The battery box of a swimming toy car is closed by a plug-in cover, and this seal makes the joint watertight. The cover is taken out by hand for every charge, and the seal has to come out with it.

- Box mouth: 45.6 x 29.2 mm inside, corner radius 8.3 mm.
- The cover's spigot has a groove all round. From groove floor to mouth wall is 1.7 mm; the groove is 2.4 mm wide.
- The spigot slides in with 0.25 mm of play a side, past a chamfered edge.
- The mouth's long walls are plastic and bow outward a little under pressure.
- Fresh water, 0.3 m deep at most; some sand.
- Yearly need: 100,000.

The seal works sideways between groove floor and wall, so the cover's screws carry none of its force. It has to be soft, because hard rubber would bow the long walls away from itself. I press it in silicone as one closed ring and grease it for the slide.

A round cord of 2 mm in the 1.7 mm gap is squeezed 15%. Its section of 3.14 mm² fills 77% of the 4.08 mm² groove, which leaves the rubber room to spread.

That holds only while the cover sits centred. Pushed over by its 0.25 mm of play, it leaves a gap of 1.95 mm on one side, where the cord is squeezed by only 0.05 mm, or 2.5%; a long wall that bows can use that up and let water in. So I ask the cover's designer to bring the spigot's play down to 0.1 mm a side and to leave the groove floor where it is: the gap then stays within 1.8 mm and the squeeze at 10% or more, before any bowing. The ring is drawn for that groove and needs no other size; on a spigot with 0.25 mm of play it isn't sure to seal.

The ring is moulded to the mouth's rounded rectangle, with its centreline 0.85 mm inside the wall. A plain round O-ring would tend to lift off the long sides. Its free inner edge is 0.15 mm smaller all round than the groove floor, so it hugs the spigot and stays there when the cover comes out.

CAD program (FreeCAD, mm):

```python
"""Cover ring. A round cord, drawn free, and greased. It seals sideways, so that the cover carries no load from it."""

import math
import FreeCAD as App
import Part
from FreeCAD import Vector

HATCH = (45.6, 29.2, 8.3)
COVER_CORD = 2
COVER_GROOVE = 1.7


def hatch_outline(inset=0.0):
    """A closed wire round the hatch, moved in by inset."""
    w, h, r = HATCH
    x, y, r = w / 2 - inset, h / 2 - inset, r - inset
    last, edges = Vector(-x, y - r, 0), []
    for sx, sy, angle in [(-1, -1, 180), (1, -1, 270), (1, 1, 0), (-1, 1, 90)]:
        centre = Vector(sx * (x - r), sy * (y - r), 0)
        start, middle, end = [
            centre + Vector(math.cos(math.radians(a)), math.sin(math.radians(a)), 0) * r
            for a in (angle, angle + 45, angle + 90)
        ]
        edges.append(Part.LineSegment(last, start).toShape())
        edges.append(Part.Arc(start, middle, end).toShape())
        last = end
    return Part.Wire(edges)


path = hatch_outline(COVER_GROOVE / 2)
start = path.Edges[0].Vertexes[0].Point
cord = Part.Wire([Part.makeCircle(COVER_CORD / 2, start, Vector(0, -1, 0))])
ring = path.makePipeShell([cord], True, False)

result = ring
Part.show(result)
```
